The user lifts a dirt basket out of a pool cleaner by this folding handle on the basket's lid. The datum is the pivot axis and the middle of the basket.

- Two lugs carry the pivots. Their inner faces are 58.3 mm either side of the middle, they are 2.8 mm thick, and 2 mm pins turn in them. The pins are held in the handle.
- The lid's flat top is 2.4 mm below the axis, with a hollow for fingers in its middle. The handle folds flat on it, forward or rearward.
- A cover shuts 7 mm above the axis.
- Lifted before it has drained, with 1 kg of sand in it, the basket weighs about 4.7 kg, or 46 N.
- Wet hands, chlorinated water.
- 200,000 are needed each year.

Folded, the handle has 2.4 mm below its axis and 7 mm above. A thickness of 4.5 mm, centred on the axis, leaves 0.15 mm over the lid and lets it lie flat either way.

It is a U, 116 mm wide outside, which leaves 0.3 mm to each lug. Its band is 7 mm wide, and the grip lies 29 mm from the axis at its inside, enough for fingers. Upright, the band is loaded along its 7 mm. If all 46 N pull at the middle, 46 x 109 / 4 over 4.5 x 7² / 6 gives about 34 MPa. That is still under the strength of ABS, and a hand spreads the load and lowers it.

The corners are rounded at 22 mm and the leg ends are round about the pins, so they turn without catching the lid. It is injection moulded, parted through its middle, with a core pin from each side for the pivot holes.

CAD program (build123d, mm):

```python
"""Bail."""

import math
from build123d import *

GROOVED = 0.01
BAIL_X = 58
BAIL_T = 4.5
BAIL_REACH = 36
BASKET_PIN_D = 2


def outline(corners, grow=0.0):
    """A closed wire through corners (x, y, radius), grown outward."""
    points = [Vector(x, y) for x, y, _ in corners]
    hand = math.copysign(1, sum(a.cross(b).Z for a, b in zip(points, points[1:] + points[:1])))
    turns = []
    for k, (_, _, radius) in enumerate(corners):
        a, b = (points[k] - points[k - 1]).normalized(), (points[(k + 1) % len(points)] - points[k]).normalized()
        half = hand * math.atan2(a.cross(b).Z, a.dot(b)) / 2
        out = Vector(a.Y + b.Y, -a.X - b.X).normalized() * hand
        tip = points[k] + out * grow / math.cos(half)
        r = max(radius + grow * math.copysign(1, half), 0.2) if radius else 0
        turns.append((tip - a * r * abs(math.tan(half)), tip - out * math.copysign(r / math.cos(half) - r, half), tip + b * r * abs(math.tan(half)), r))
    edges = []
    for (start, middle, end, r), following in zip(turns, turns[1:] + turns[:1]):
        edges += [Edge.make_three_point_arc(start, middle, end)] if r else []
        edges.append(Edge.make_line(end, following[0]))
    return Wire(edges)


def both(half):
    """The right half of a plan, front to rear, with its mirror image."""
    return [*half, *((-x, y, r) for x, y, r in half[::-1])]


def stack(*levels, on=Plane.XY):
    """A solid with straight sides through levels (corners, height, grow)."""
    return Solid.make_loft([(on.location * Pos(0, 0, z)) * outline(corners, grow) for corners, z, grow in levels], ruled=True)


def prism(corners, z0, z1, grow=0.0, on=Plane.XY):
    return Solid.extrude(Face((on.location * Pos(0, 0, z0)) * outline(corners, grow)), on.z_dir * (z1 - z0))


def across(corners, x0=-200, x1=200, grow=0.0):
    """A side view (y, z, radius), drawn out along x."""
    return prism(corners, x0, x1, grow, Plane.YZ)


def pin(d, z0, z1, at=(0, 0), draft=0.0, on=Plane.XY):
    """Round, of diameter d at z0, and wider by the draft toward z1."""
    base = Plane(on.from_local_coords((*at, z0)), on.x_dir, on.z_dir * math.copysign(1, z1 - z0))
    height = abs(z1 - z0)
    return Solid.make_cone(d / 2, d / 2 + draft * height, height, base) if draft else Solid.make_cylinder(d / 2, height, base)


half, plan = BAIL_T / 2, [(BAIL_X, -BAIL_REACH, 22), (BAIL_X, 30, 0)]
with BuildPart() as bail:
    add(stack((both(plan), -half, -0.05), (both(plan), 0, 0), (both(plan), half, -0.05)))
    add(prism(both([plan[0], (BAIL_X, 50, 0)]), -half, half, -7), mode=Mode.SUBTRACT)
    add(across([(-60, -half, 0), (half, -half, half - 0.05), (half, half, half - 0.05), (-60, half, 0)]), mode=Mode.INTERSECT)
    add(pin(BASKET_PIN_D - GROOVED, -70, 70, on=Plane.YZ), mode=Mode.SUBTRACT)

result = bail.part
```
